This pin locks a robot's wedge in a tool holder. Heights are in millimetres above the holder's tool face. Locked, its top stands at 40; it sinks 7 to release, and the room below ends at 3.5. It slides in two 7.5 bores, from 30.1 to 33.9 and from 11.9 to 17.9. A release wheel, 5 thick with its top at 30 when locked, has an 8.0 bore under a recess 10 across and 1.2 deep. The wheel waits in its window while the pin comes down from above, through the empty 11 mm seat of the upper bush; that bush, which holds the upper bore, follows over the pin. The wheel must stay on when it snaps against its upper stop. A 5.2 mm spring stands on a floor at 2.5 and needs 23.5 of length when locked. The wedge pushes sideways with 1,400 N at height 37. Grease and dust; 300 a year.

The sideways push bends the pin most at the upper bore: 1,400 N × 5 mm = 7,000 N mm, which is 172 MPa in a solid 7.45 mm section. Hardened 420 stainless carries that and resists wear where the wedge bears.

The foot goes at height 11, so at full stroke it still clears the room's end by 0.5 mm. That makes the pin 29 mm long. The spring's 23.5 mm won't fit below the foot, so a 5.5 mm bore runs 15 mm up inside. It stops at height 26, well under the section that bends most.

The wheel's seat is 8.05 mm across, a 0.05 mm press, and larger than the lower journal so that the journal passes freely. A 9.5 mm collar, 1 mm thick, sets the wheel's height and disappears in its recess. The top has a 0.8 mm radius and the foot a 0.5 mm lead-in.

The pin is turned from both ends, hardened, then ground on the journals and seat.

The model, in build123d:

```python
"""Lock pin. The model's z counts from the pin's foot, which stands 11 above the holder's tool face when locked."""

from build123d import *

LEAD_IN = 0.5  # chamfer at the foot, and length of the taper into the wheel's seat
HOLDER_H = 40
WINDOW_H = 12
WINDOW_FLOOR = 18
WINDOW_ROOF = WINDOW_FLOOR + WINDOW_H
PIN_D, PIN_PLAY, PIN_NOSE_R = 7.5, 0.05, 0.8
PIN_L, PIN_BORE_R = 29, 0.5
PIN_FOOT = HOLDER_H - PIN_L
PIN_SEAT_D = 8  # under the wheel
PIN_COLLAR_D, PIN_COLLAR_H = 9.5, 1
WHEEL_PRESS = 0.05  # on the diameter; this seat alone holds the pin when the wheel snaps up against the roof
WHEEL_T = 5
WHEEL_RECESS_DEPTH = 1.2
WHEEL_Z = WINDOW_ROOF - WHEEL_T
PIN_SEAT_FROM, PIN_SEAT_TO = WHEEL_Z - PIN_FOOT, WINDOW_ROOF - WHEEL_RECESS_DEPTH - PIN_FOOT
SPRING_FITTED = 23.5
SPRING_POCKET_D, SPRING_FLOOR = 5.5, 2.5
PIN_BORE_DEPTH = SPRING_FLOOR + SPRING_FITTED - PIN_FOOT


def section(*points):
    """Half section (radius, height) of a round piece."""
    with BuildSketch(Plane.XZ) as half:
        Polygon(*points, align=None)
    return half.sketch


journal, seat, collar = (PIN_D - PIN_PLAY) / 2, (PIN_SEAT_D + WHEEL_PRESS) / 2, PIN_COLLAR_D / 2
collar_to = PIN_SEAT_TO + PIN_COLLAR_H
with BuildPart() as pin:
    revolve(section((0, PIN_BORE_DEPTH), (SPRING_POCKET_D / 2, PIN_BORE_DEPTH), (SPRING_POCKET_D / 2, 0), (journal - LEAD_IN, 0),
                    (journal, LEAD_IN), (journal, PIN_SEAT_FROM), (seat, PIN_SEAT_FROM + LEAD_IN), (seat, PIN_SEAT_TO), (collar, PIN_SEAT_TO),
                    (collar, collar_to), (journal, collar_to), (journal, PIN_L), (0, PIN_L)), Axis.Z)
    fillet(pin.edges().filter_by(GeomType.CIRCLE).sort_by(Axis.Z)[-1], PIN_NOSE_R)
    fillet(pin.edges().filter_by(GeomType.CIRCLE).filter_by_position(Axis.Z, PIN_BORE_DEPTH, PIN_BORE_DEPTH), PIN_BORE_R)

result = pin.part
```
